A drone's 2.45 kg battery needs a floor to stand on and be strapped to. Build quantity is 50 a year.

Datum: rear face of the wall ahead of the battery, on the centre line. Distances run aft, in mm.

- Battery: 78 wide, from 2 to 154.
- Supports, all level: a ledge from 0 to 6, a frame from 91 to 94, and a frame from 188 to 197. The floor is glued to all three.
- The middle frame's cheeks stand 104.4 apart.
- Behind, other parts start at 201.
- A separate stop behind the battery has two pegs, 6 in diameter and 3 long, at 166 and 20 each side. It is glued to the floor.
- Two straps, 20 wide and 1.2 thick, pass round battery and floor.

A hard landing presses the battery down with up to 700 N; a 3 g manoeuvre pulls the straps with 72 N. The bay can get damp.

The battery's centre is 78 mm from the datum, between the front ledge and the middle frame. A stiff pack therefore bears on those two in a hard landing, and the floor between them is bent little. A thin flat panel is enough.

I cut it by laser from 3 mm plywood, which matches the pegs' length, and varnish it, except where it is glued.

- It is 104 mm wide, so the middle frame's cheeks centre it with 0.2 mm each side. It is 197 mm long and reaches the back of the rear frame.
- Four slots, 25 x 4 mm, take the straps 31 and 125 mm from the datum. They lie 40.5 mm off the centre line, so the straps run straight down the battery's sides.
- The straps pass under the floor, and pull up on the wood between the slots. There 10.5 mm remains between each slot and its window, to take 18 N, a quarter of the pull.
- Two 6.2 mm holes locate the rear stop's pegs.
- Two windows, 56 x 40 mm, save about 9 g under the battery.

The part in build123d (millimetres):

```python
"""Battery tray. y runs aft, and the brief's datum lies at y = -191; the underside is at z = 0."""

from build123d import *

CUT = Mode.SUBTRACT
PLY = 3
LANDING_PLY, LANDING_Y = 9, (-3, 247)
BATTERY, BATTERY_Y, BATTERY_PLAY = (78, 152, 96), -113, 2  # it drops straight in, between two stops
BATTERY_FRONT = BATTERY_Y - BATTERY[1] / 2
BATTERY_REAR = BATTERY_Y + BATTERY[1] / 2
FRONT_STOP_Y, REAR_STOP_Y, STOP_PEG_X, STOP_PEG_D, STOP_FOOT = BATTERY_FRONT - BATTERY_PLAY, BATTERY_REAR + BATTERY_PLAY, 20, 6, 20
TRAY_HALF = 52
TRAY_Y = (FRONT_STOP_Y + 0.1, LANDING_Y[0] + LANDING_PLY)
STRAP_Y = (-160, -66)
STRAP_WIDTH = 20

with BuildPart() as tray:
    with BuildSketch():
        with Locations((0, sum(TRAY_Y) / 2)):
            RectangleRounded(2 * TRAY_HALF, TRAY_Y[1] - TRAY_Y[0], 6)
        with Locations(*((way * (BATTERY[0] / 2 + 1.5), y) for way in (1, -1) for y in STRAP_Y)):
            SlotOverall(STRAP_WIDTH + 5, 4, rotation=90, mode=CUT)
        with Locations(*((0, y) for y in STRAP_Y)):
            RectangleRounded(56, 40, 8, mode=CUT)
        with Locations(*((way * STOP_PEG_X, REAR_STOP_Y + STOP_FOOT / 2) for way in (1, -1))):
            Circle(STOP_PEG_D / 2 + 0.1, mode=CUT)
    extrude(amount=PLY)

result = tray.part
```
